Hoses pass down through the middle of a robot's tool drive. This part separates them from the gear oil and turns with the tool, at up to 30 rpm. Heights are from the drive's output face, upward.

- Free passage for the hoses: 60 mm.
- Output carrier: bore 70.1 mm from 0 to 12 mm; the joint must be oil-tight.
- Tool flange: bolted under the output face, with a pocket 89 mm across and 4 mm deep.
- Input shaft: bore 74 mm from 14 to 102 mm, turning at up to 1,090 rpm; no contact.
- Fixed housing: a 70 × 90 × 10 lip seal at 112 to 122 mm, then a 72 mm hole up to 128 mm.
- Oil outside, dust and water inside.
- No load but the hoses' rubbing.
- Quantity: 400 a year.

The passage and the lip seal leave a tube of 60 inside and 70 outside, so the wall is 5 mm. It clears the fast input shaft by 2 mm all round.

Thick-walled C45 tube, about 90 mm outside to leave the 86 mm collar, is turned all over, and the seal's track is ground. At 30 rpm the lip runs at only 0.11 m/s, so the track is not hardened. Bare C45 rusts in the water inside, and rust beside the track would wear the lip. So the part gets 25 µm of chemical nickel all over, bore included; a thinner layer has more pores for the water. The track is first ground to 69.90 mm and ends at 69.95 mm, within the h11 that a lip seal asks of a 70 mm shaft. The program gives nominal sizes over the nickel.

A collar of 86 mm, 3.8 mm thick, lies in the flange's 4 mm pocket. The flange traps it with 0.2 mm of play and still closes fully on the carrier, so no screws are needed. An O-ring groove 6 mm above the collar seals the carrier's bore and leaves 2.5 mm of wall beneath it.

The tube ends at 128 mm, flush with the housing, 6 mm past the seal. Its upper edge is tapered to enter the lip. A taper that starts at 68 mm, about the lip's free size, can catch and cut it; a 70 mm shaft needs a start of 66 mm or less. So the taper is 2 mm deep over the top 5.5 mm, and begins 0.5 mm above the seal. The bore's upper edge is rounded to 1.5 mm, because the hoses rub on it and a sharp corner would cut them. Between round and taper, 1.5 mm of flat end remains.

The part in CadQuery (millimetres):

```python
"""Bore liner."""

import cadquery as cq

FLANGE_DROP = 270
PASSAGE, LINER_D = 60, 70
FLANGE_THICK = 22
HEAD_Z = (-215, -120)


def groove(r, z0, z1, depth):
    return [(r, z0), (r - depth, z0), (r - depth, z1), (r, z1)]


def ring_groove(r, z, cord):
    """The groove of an O-ring that seals on its outside."""
    wide, depth = {3: (3.4, 2.5), 4: (4.5, 3.3)}[cord]
    return groove(r, z - wide / 2, z + wide / 2, depth)


# Nominal sizes, over 25 microns of chemical nickel. The upper taper spreads the seal's lip, and begins above the seal.
LINER_RING_Z, LINER_TOP = 6, HEAD_Z[1] + FLANGE_DROP - FLANGE_THICK
LINER_OUTSIDE = [(43, -3.8), (43, 0), (LINER_D / 2, 0), *ring_groove(LINER_D / 2, LINER_RING_Z, 3), (LINER_D / 2, LINER_TOP - 5.5), (LINER_D / 2 - 2, LINER_TOP)]

liner = (
    cq.Workplane("XZ")
    .moveTo(PASSAGE / 2, LINER_OUTSIDE[0][1])
    .polyline(LINER_OUTSIDE, includeCurrent=True)
    .lineTo(PASSAGE / 2 + 1.5, LINER_TOP)
    .tangentArcPoint((PASSAGE / 2, LINER_TOP - 1.5), relative=False)  # rounded where the hoses rub
    .close()
    .revolve(360, (0, 0), (0, 1))
)

result = liner
```
